- Pivot for a steel link that lifts a small gate. One sits at each end of the link.
- The link is 1 mm thick with a 4.9 mm hole, and must swing freely.
- An M3 screw with a lock nut passes through the pivot and clamps it to a crank or to the gate. The clamping must not grip the link.
- Datum: the face of the crank or gate. The link's near face is 1.75 mm from it, and the screw's head or nut may bear from 3 mm on.
- Slow swings, up to 50 N if the gate jams, no oil, some dust.
- Two pieces a year.

A screw alone would either pinch the link or leave it loose. A stepped bush takes the clamping force instead, and the link turns on it. Brass runs dry on steel, and the piece is turned from bar in one chucking.

The spigot is 4.6 mm in diameter, which gives 0.3 mm of play in the link's hole, and 1.5 mm long for the 1 mm link. The link therefore keeps 0.5 mm of side play when the screw is tight.

An 8 mm flange, 1.5 mm thick, holds the link off the crank or gate and covers its hole by 1.5 mm all round. Head or nut keeps the link on at the other end. The bore is 3.1 mm, close on the M3 screw. A jam of 50 N presses with 50 / (4.6 × 1) = 11 MPa, which brass bears easily at this speed.

The part in build123d (millimetres):

```python
"""Link bush."""

from build123d import *

BUSH_D = 4.6
BUSH_L = 1.5
BUSH_FLANGE_D = 8
BUSH_FLANGE = 1.5
BUSH_BORE = 3.1


def outline(points, plane=Plane.XY):
    """A polygon; a third number rounds that corner."""
    with BuildSketch(plane) as sketch:
        Polygon(*[p[:2] for p in points], align=None)
        for x, y, radius in (p for p in points if len(p) > 2):
            fillet(sketch.vertices().sort_by_distance((x, y, 0))[0], radius)
    return sketch.sketch


def turned(points):
    """Half of a round piece's section, as (radius, z)."""
    return outline(points, Plane.XZ)


bore, length = BUSH_BORE / 2, BUSH_FLANGE + BUSH_L
with BuildPart() as part:
    revolve(turned([(bore, 0), (BUSH_FLANGE_D / 2, 0), (BUSH_FLANGE_D / 2, BUSH_FLANGE), (BUSH_D / 2, BUSH_FLANGE), (BUSH_D / 2, length), (bore, length)]))

result = part.part
```
